Gas, not a crank, moves the displacer in our cryopump's cold head. It acts on a ring-shaped piston on top of the displacer, which must travel 2 mm freely before it lifts the displacer, then 13 mm with it.

Heights from the displacer's shoulder, where the piston rests at the bottom:

- Displacer head: 27.8 mm, 20 high. A 4 × 35 mm pin crosses it at 9.
- Fixed steel nose, 20 mm, hanging down the axis to 36. Working gas flows through it to the displacer.
- Rubber bumper round the nose, underside at 59; it ends the upward travel.
- Cylinder: 38 mm bore.

Seal against cylinder and nose, each with two slit rings, 1.5 wide and 1.3 thick, backed by an O-ring of 2 mm cord.

The pressure difference reaches 6.9 bar either way, or 570 N on the ring area. It runs dry near room temperature, 2.4 cycles a second for 8,000 hours. 300 a year.

The travel fixes the length: 59 − 13 − 2 = 44 mm. I turn the cap from 40 mm phenolic laminate rod, which is light and will not score the steel if it touches.

It is 37.8 mm outside. A 28 mm socket, 20.5 mm deep, takes the displacer's head, so the cap lands on the shoulder and not on the head. Above it a 20.2 mm bore slides over the nose.

The free travel comes from a 6.5 mm cross hole round the 4 mm pin. At rest there is 2 mm below the pin and 0.5 mm above, so the pin carries load only on the way up. Below the hole 5 mm of wall remains. The pin reaches 3.5 mm into it on each side, so 570 N shears it with 570 / (4 × 3.5 × 5) = 8 MPa.

Both seal grooves are 3.15 mm wide and 2.8 mm deep from the sliding face, which squeezes the cord by 25%. The inner one is centred at 39.5 mm, near the top, because at rest the nose reaches only 8 mm into the cap.

The part in build123d (millimetres):

```python
"""Slack cap."""

from build123d import *

BASE_Z = 360
STEM_FLANGE_T = 7
NOSE_D = 20
BUMPER_T = 2
STEM_Z = BASE_Z - STEM_FLANGE_T
BORE_1 = 38
STROKE = 13
SLACK = 2
STATION_1_Z = 160
STATION_1_FLOOR = 10
BODY_1_L = 122
HEAD_1_D = 28
HEAD_1_L = 20
CAP_PIN = 4
CAP_PIN_AT = 9
CAP_HOLE = 6.5
RING_T = 1.3
RING_GROOVE = 3.15
EXPANDER_H = 1.5
CAP_SEAL_AT = 29
NOSE_SEAL_AT = 39.5
DISPLACER_1_Z = STATION_1_Z + STATION_1_FLOOR
CAP_Z = DISPLACER_1_Z + BODY_1_L
CAP_L = STEM_Z - BUMPER_T - STROKE - SLACK - CAP_Z
CAP_HOLE_AT = CAP_PIN_AT - CAP_PIN / 2 - SLACK + CAP_HOLE / 2
CENTRE = [(0, 0)]


def steps(z, *rows):
    """Corners (diameter, z) of a turned outline that starts at z. A row: diameter, z of its end, chamfer at its start, at its end."""
    corners = []
    for d, end, *chamfers in rows:
        first, last = chamfers or (0, 0)
        corners += [(d - 2 * first, z)] * bool(first) + [(d, z + abs(first)), (d, end - abs(last))] + [(d - 2 * last, end)] * bool(last)
        z = end
    return corners


PISTON_D, PISTON_ROOT = BORE_1 - 0.2, BORE_1 - 2 * (RING_T + EXPANDER_H)
SLACK_CAP = {"outside": steps(0, (PISTON_D, CAP_L, 0.5, 0.5)), "inside": steps(0, (HEAD_1_D, HEAD_1_L + 0.5), (NOSE_D + 0.2, CAP_L)),
             "grooves": [(PISTON_ROOT, CAP_SEAL_AT, RING_GROOVE)], "recesses": [(NOSE_D + 2 * (RING_T + EXPANDER_H), NOSE_SEAL_AT, RING_GROOVE)]}
DOWN = (Align.CENTER, Align.CENTER, Align.MAX)


def turned(outside, inside, grooves=(), recesses=()):
    with BuildPart() as piece:
        with BuildSketch(Plane.XZ):
            Polygon(*[(d / 2, z) for d, z in outside + inside[::-1]], align=None)
            for cuts, side in ((grooves, Align.MIN), (recesses, Align.MAX)):
                for d, z, width in cuts:
                    with Locations((d / 2, z)):
                        Rectangle(d / 2, width, align=(side, Align.CENTER), mode=Mode.SUBTRACT)
        revolve(axis=Axis.Z)
    return piece.part


def holes(plane, places, d, depth):
    """Holes into the piece in hand, from a plane that looks out of it."""
    with Locations(*[plane.location * Pos(*place) for place in places]):
        Cylinder(d / 2, depth, align=DOWN, mode=Mode.SUBTRACT)


def side(x, z):
    return Plane((x, 0, z), z_dir=(x, 0, 0))


with BuildPart() as cap:
    add(turned(**SLACK_CAP))
    holes(side(BORE_1 / 2, CAP_HOLE_AT), CENTRE, CAP_HOLE, BORE_1)  # the pin's play in it is the slack

result = cap.part
```
